Below each motor of a cargo drone hangs a cup-shaped guard. The gap between its rim and the turning motor needs a sloping shoulder.

Datum: motor axis and arm centre line; x away from the body, z up, in mm.

- The guard's rim is level at z 34. Its outline is flat at x −88, x 103 and y ±104, with corners cut at 45° through (−88, ±50) and (103, ±45).
- The motor's bell, 190 across, turns with its lower edge at z 58.
- Cooling air rises inside the guard into the bell.
- Guard and shoulder are joined first, then raised together from below over the arm, a tube 60 across that enters from −x.
- A hollow neck, clamped round the arm beforehand and closed toward the body, ends against the back of guard and shoulder at x −88. It reaches from z −44 to z 53, and is 66 wide at its top.
- Stones, rain and sun; 480 a year.

This ring bridges 22 mm of height between a fixed rim and a spinning bell. I mould it in ASA for sun and knocks, with walls of 1.8 mm.

Its lower edge repeats the guard's outline, so the two bond edge to edge. The sides and front then lean inward, until at z 56 the middle of each stands about 94 mm from the axis. That is just inside the bell's 95 mm radius and 2 mm below it, so only a narrow gap, wider toward the corners, is left for rain and grit. The back wall stays almost upright.

The top is fully open, because the motor draws its air through there.

A slot at least 61 mm wide cuts right through the back wall. Without it the joined pod could not be raised past the arm. The arm's neck then covers the slot up to z 53, so that 5 mm stays open there below the bell.

All outer walls narrow upward, so the ring leaves a plain two-part mould without slides.

The model, in CadQuery:

```python
"""Pod bezel."""

import cadquery as cq

SIDES = (-1, 1)  # left, right
TUBE_D = 60
POD_TOP = 56
POD_SEAM = 34
POD_BACK = -88
POD_SIDES = [((POD_BACK, 0), (-1, 0), 0.02, 0.02), ((POD_BACK, 50), (-1, 1), 0.04, 0.4), ((0, 104), (0, 1), 0.1, 0.45),
             ((103, 45), (1, 1), 0.14, 0.64), ((103, 0), (1, 0), 0.06, 0.42)]  # a point of the seam, the way out, the lean below and above
POD_CROWN = [*(((*at, POD_SEAM), (*way, lean)) for at, way, _, lean in POD_SIDES), ((0, 0, POD_TOP + 10), (0, 0, 1)), ((0, 0, POD_SEAM - 10), (0, 0, -1))]
WALL = 1.8


def faceted(facets, inset, blend):
    """The body inside all facets, its upright edges blended, and its skin moved in by inset."""
    body = cq.Workplane("XY").box(400, 400, 400)
    for at, way in facets:
        for side in SIDES if way[1] else (1,):
            out = cq.Vector(way[0], side * way[1], way[2]).normalized()
            origin = cq.Vector(at[0], side * at[1], at[2]) - out * inset
            body = body.cut(cq.Workplane(cq.Plane(origin, normal=out)).rect(1500, 1500).extrude(800))
    return body.edges("not #Z").fillet(blend - inset)


def pod_slot():
    """The tube's way through the pod's back."""
    half = TUBE_D / 2 + 0.5
    return (
        cq.Workplane("YZ")
        .workplane(offset=POD_BACK - 1)
        .polyline([(-half, 0), (half, 0), (half + 1, 70), (-half - 1, 70)])
        .close()
        .extrude(6)
    )


def make_pod_bezel():
    """The pod's shoulder, bonded onto the guard."""
    band = (
        cq.Workplane("XY")
        .workplane(offset=POD_SEAM)
        .box(300, 300, POD_TOP - POD_SEAM, centered=(True, True, False))
    )
    return (
        faceted(POD_CROWN, 0, 4)
        .cut(faceted(POD_CROWN, WALL, 4))
        .cut(pod_slot())
        .intersect(band)
    )


result = make_pod_bezel()
```
